- Turning floor under two energy chains that feed a swivelling drive; it swings 135 degrees either way.
- Datum: swivel axis, top of the yoke plate that it lies on. That plate is 750 across, with four M6 threads on a 722 circle.
- Inside it turn gear teeth of 689, fixed to the same plate.
- Outside it, level with it, a fixed floor begins at radius 445. The chains roll across the gap.
- Chains: 28 wide, 34 high, the inner run between radii 352 and 381. Each ends in a bracket with an M6 screw at radius 391.5, 98 degrees either side of the x axis.
- Near 128 degrees either side, an 18 harness and a 6 lead drop to the motors.
- A stop post, 40 x 120, stands at radius 370 on the -x side.
- A rolled drum, 704 outside and 3 thick, will be welded on inside the chains.
- Chains and cables weigh a few kilograms. Damp; 80 a year.

With so little weight on it, the tray is flat sheet. What sets its thickness is the screws: 6 mm takes a countersunk M6 head fully, so the chains pass over it, and gives the brackets' M6 threads some length. Laser-cut S235 does the job. It is zinc-plated only after the drum is welded on: on plated sheet the arc would give off harmful zinc fumes and leave the seam bare to the damp.

The ring runs from 696, which clears the teeth by 3.6, to 880, which leaves 5 to the fixed floor. That gap is small against the 34 high chain that rolls over it.

Two curved slots, 40 wide, let the cables down. They start at radius 378, just outside the yoke plate's edge at 375, so nothing blocks the drop. Each is long enough to lay harness and lead side by side, with room for an edge strip. A 64 x 132 cut-out passes the stop post with 12 and 6 to spare.

The part in build123d (millimetres):

```python
"""Cable tray. Carries the chains' inner runs; the cables drop to the motors through the two slots."""

import math
from build123d import *

STOP_POST_W = 120
STOP_POST_T = 40
STOP_POST_R = 370
TRAY_D = 880
TRAY_HOLE = 696
TRAY_T = 6
TRAY_PCD = 722
TRAY_SLOTS = (128, -128)
TRAY_SLOT_R = 398
TRAY_SLOT_W = 40
TRAY_SLOT_ARC = 16
TROUGH_D = 1000
RIM_T = 3
DRUM_D = 704
GUIDE_ARC = 200
CHAIN_W = 28
CHAIN_LUG = 25
CHAIN_IN, CHAIN_OUT, CHAIN_END = (DRUM_D + CHAIN_W + 1) / 2, (TROUGH_D - CHAIN_W - 1) / 2 - RIM_T, GUIDE_ARC / 2
CLEAR = {3: 3.4, 4: 4.5, 5: 5.5, 6: 6.6, 8: 9, 10: 11, 12: 13.5, 16: 17.5, 20: 22}
SUNK = {6: 13.5, 12: 27}
SIGNS = (-1, 1)


def polar(radius, angle):
    return radius * math.cos(math.radians(angle)), radius * math.sin(math.radians(angle))


def bolt_circle(pcd, count):
    """Holes that straddle the axes."""
    return [polar(pcd / 2, (k + 0.5) * 360 / count) for k in range(count)]


CHAIN_HOLES = [polar(r, CHAIN_END - 2) for r in (CHAIN_IN + CHAIN_LUG, CHAIN_OUT - CHAIN_LUG)]
TRAY_TAPS, TROUGH_TAPS = ([(x, i * y) for i in SIGNS] for x, y in CHAIN_HOLES)


def tray_slot(width):
    """On the x axis."""
    with BuildSketch() as slot:
        SlotArc(Edge.make_three_point_arc(*[polar(TRAY_SLOT_R, i * TRAY_SLOT_ARC / 2) for i in (-1, 0, 1)]), width)
    return slot.sketch


with BuildPart() as tray:
    with BuildSketch():
        Circle(TRAY_D / 2)
        Circle(TRAY_HOLE / 2, mode=Mode.SUBTRACT)
        with Locations((-STOP_POST_R, 0)):
            Rectangle(STOP_POST_T + 24, STOP_POST_W + 12, mode=Mode.SUBTRACT)
        for middle in TRAY_SLOTS:
            add(tray_slot(TRAY_SLOT_W), rotation=middle, mode=Mode.SUBTRACT)
    extrude(amount=TRAY_T)
    with Locations(*[(*p, TRAY_T) for p in bolt_circle(TRAY_PCD, 4)]):
        CounterSinkHole(CLEAR[6] / 2, SUNK[6] / 2, counter_sink_angle=90)
    with Locations(*TRAY_TAPS):
        Hole(6 / 2)

result = tray.part
```
